A small robot rolls over fresh concrete on two rollers and presses a pattern into it. Each roller is a stack of 15 thin discs with 14 wider wheels between them. Design the thin disc.
- It slides by hand onto a 20 mm square aluminium tube with 1 mm corner radii, which drives it.
- The wheels are nylon, 19 mm wide, to within 0.02 mm, and 100 mm across. The disc rolls on the same ground at the same speed.
- Scraper fingers repeat every 23 mm along the roller. The nearest ones stand 3 mm from the disc's mid-plane. No disc may stray more than 0.3 mm from this pitch, counted from the roller's middle.
- Its edge must grip and leave hollows about 6 mm deep. Neighbouring discs of the same shape should not all strike at once.
- On a stone, one disc may carry the full 4.2 N m of drive torque.
- Wet cement, sun and daily hosing; low mass matters.
- 300 a year.

The pitch of 23 mm less the 19 mm wheel leaves 4 mm for the disc, which clears the fingers by 1 mm on each side. Acetal is light, takes up little water and so keeps its thickness. It must be the copolymer, because wet cement attacks the homopolymer, and a grade stabilised against ultraviolet light, because plain acetal turns brittle in the sun. At 300 a year, laser cutting needs no tool. The sheet's thickness varies too much for the scrapers, so both sides are faced to within 0.02 mm. From the middle disc to the last, seven discs and seven wheels then add up to an error of at most 14 x 0.02 = 0.28 mm.

That holds only at the temperature at which they were faced. Acetal and nylon grow by about 0.0001 of their length per degree. With 30 degrees more in the sun, the last disc, 7 x 23 = 161 mm from the middle, moves out by another 161 x 0.0001 x 30 = 0.5 mm. So the stack misses the limit of 0.3 mm in the sun, and only about 0.2 mm is left to the fingers. To meet it, the tube must place the discs, as aluminium grows by only 161 x 0.000023 x 30 = 0.1 mm. Each disc then needs a snap ring on either side, in grooves cut across the tube's corners to within 0.1 mm of their place. The wheels must be narrower, with foam between them and the discs to take up their growth.

The disc is 100 mm across, like the wheels. Its 21 round notches are 6 mm deep and leave lands about 6 mm wide. Because 21 doesn't divide by four, a disc put on a quarter turn later has its teeth a quarter of a pitch on, so one shape is enough to spread the impacts.

The bore is 20.4 mm square, for an easy slide. With 4.2 N m on one disc, each of the tube's four corners pushes with about 4,200 / (4 x 9) = 117 N. The play lets the disc turn about 1.3 degrees on the tube, so only a narrow strip at each corner bears. At acetal's yield stress of about 65 MPa, 117 N need a strip 117 / (65 x 4) = 0.45 mm wide. For that, the corner sinks in by about 0.45 x tan 1.3° = 0.01 mm, which is little beside the play of 0.2 mm a side.

CAD program (build123d, mm):

```python
"""Blade disc. One face lies on z = 0, so the mid-plane is at z = 2."""

import math
from build123d import *

AXLE = 50
TIP_R = AXLE
ROOT_R = 44
DISC_TEETH = 21  # a quarter turn on the square tube moves the teeth by a quarter of their pitch
BLADE_T = 4
DISC_BORE = 20.4
UP = (Align.CENTER, Align.CENTER, Align.MIN)


def polar(r, angle):
    return r * math.cos(math.radians(angle)), r * math.sin(math.radians(angle))


def disc_outline():
    step = 360 / DISC_TEETH
    with BuildSketch() as outline:
        with BuildLine():
            for k in range(DISC_TEETH):
                a = k * step
                ThreePointArc(polar(TIP_R, a - 0.2 * step), polar(TIP_R, a), polar(TIP_R, a + 0.2 * step))
                ThreePointArc(polar(TIP_R, a + 0.2 * step), polar(ROOT_R, a + 0.5 * step), polar(TIP_R, a + 0.8 * step))
        make_face()
    return outline.sketch


with BuildPart() as blade:
    extrude(disc_outline(), amount=BLADE_T)
    Box(DISC_BORE, DISC_BORE, BLADE_T, align=UP, mode=Mode.SUBTRACT)

result = blade.part
```
